- Links a free front wheel of a robotic mower to its swivel housing, so that the wheel trails.
- Datum: the swivel axis at lawn level; x forward, y left, z up.
- Swivel housing: z 136.5 to 174, with plain bushes for a 10 mm shaft.
- Wheel axis: parallel to y at x -30, z 48. The wheel is 96 mm across and reaches from y -25 to y 27. Its left side is closed, with 24 mm free inside; its hub is 22 mm long, with the same bushes.
- At each end of both hubs a 2 mm bush flange and a 2 mm washer must be held by a 3 mm cross pin.
- Load: 150 N upward at the wheel when the nose drops.
- Wet grass and fertiliser; 40,000 a year.

One side of the wheel is closed, so the stem has to reach in from the other. A single 10 mm rod of 304 stainless with three bends does this without a weld, and resists fertiliser.

The upright leg stands 42 mm beside the wheel's middle. The bends have a 15 mm radius, so the lower one ends at 27 mm, just outside the wheel's flank. The upper arm lies at z 105, which leaves 4 mm over the wheel.

The upright leg is also the worst section: 150 × 42 = 6,300 N mm on 98 mm³ gives 64 MPa, against a yield of about 205.

Four holes, reamed to 2.99 to 3.00 mm, grip the 3 mm pins. A pin ground to m6 measures 3.002 to 3.008 mm, which leaves a grip of 0.002 to 0.018 mm. For a hole of 2.97 mm it would be at least 0.032 mm too big, and in solid stainless it would seize or bend before it is home. The holes lie at z 131 and 179.8 on the swivel, and 16.65 mm to each side of the wheel's middle, which leaves a little end play. The rod ends 21 mm past the wheel's middle, and both ends are chamfered for the bushes.

The part in FreeCAD (millimetres):

```python
"""Caster stem."""

import FreeCAD as App
import Part
from FreeCAD import Vector

SIDES = (-1, 1)

CASTER_R = 48
TRAIL = 30
CASTER_HUB = 11
STEM, STEM_BEND, STEM_SIDE, STEM_ARM, STEM_TOP, STEM_END = 10, 15, 42, 105, 185, 21
SWIVEL_LOW = 136.5
SWIVEL_TOP = 174
BUSH_FLANGE = 2
WASHER_T = 2
PIN_D = 3
PIN_HOLE, PIN_OUT = PIN_D - 0.005, BUSH_FLANGE + WASHER_T + PIN_D / 2  # a press fit for m6 pins, reamed to 2.99 to 3.00; from a hub's face to the cross pin, which shuts washer and bush in
END_PLAY = (0.3, 0, 0.15, 0.15)  # over and under the swivel, and at each side of the wheel
STEM_PATH = [Vector(0, 0, STEM_TOP), Vector(0, 0, STEM_ARM), Vector(-TRAIL, -STEM_SIDE, STEM_ARM), Vector(-TRAIL, -STEM_SIDE, CASTER_R), Vector(-TRAIL, STEM_END, CASTER_R)]
STEM_PINS = [(Vector(0, 0, SWIVEL_TOP + PIN_OUT + END_PLAY[0]), Vector(0, 1, 0)), (Vector(0, 0, SWIVEL_LOW - PIN_OUT), Vector(0, 1, 0)), *[(Vector(-TRAIL, s * (CASTER_HUB + PIN_OUT + END_PLAY[2]), CASTER_R), Vector(1, 0, 0)) for s in SIDES]]


def bent_path(points, radius):
    """A wire through the points, with an arc at each of its square corners."""
    edges = []
    start = points[0]
    for before, corner, after in zip(points, points[1:], points[2:]):
        back = (before - corner).normalize()
        ahead = (after - corner).normalize()
        arc_start = corner + back * radius
        arc_end = corner + ahead * radius
        inward = back + ahead
        centre = corner + inward * radius
        arc_mid = centre - inward.normalize() * radius
        edges.append(Part.LineSegment(start, arc_start).toShape())
        edges.append(Part.Arc(arc_start, arc_mid, arc_end).toShape())
        start = arc_end
    edges.append(Part.LineSegment(start, points[-1]).toShape())
    return Part.Wire(edges)


path = bent_path(STEM_PATH, STEM_BEND)
profile = Part.Wire([Part.makeCircle(STEM / 2, STEM_PATH[0], Vector(0, 0, 1))])
stem = path.makePipeShell([profile], True, False)
stem = stem.makeChamfer(0.5, [e for f in stem.Faces if isinstance(f.Surface, Part.Plane) for e in f.Edges])
stem = stem.cut([Part.makeCylinder(PIN_HOLE / 2, 16, at - way * 8, way) for at, way in STEM_PINS])

result = stem
Part.show(result)
```
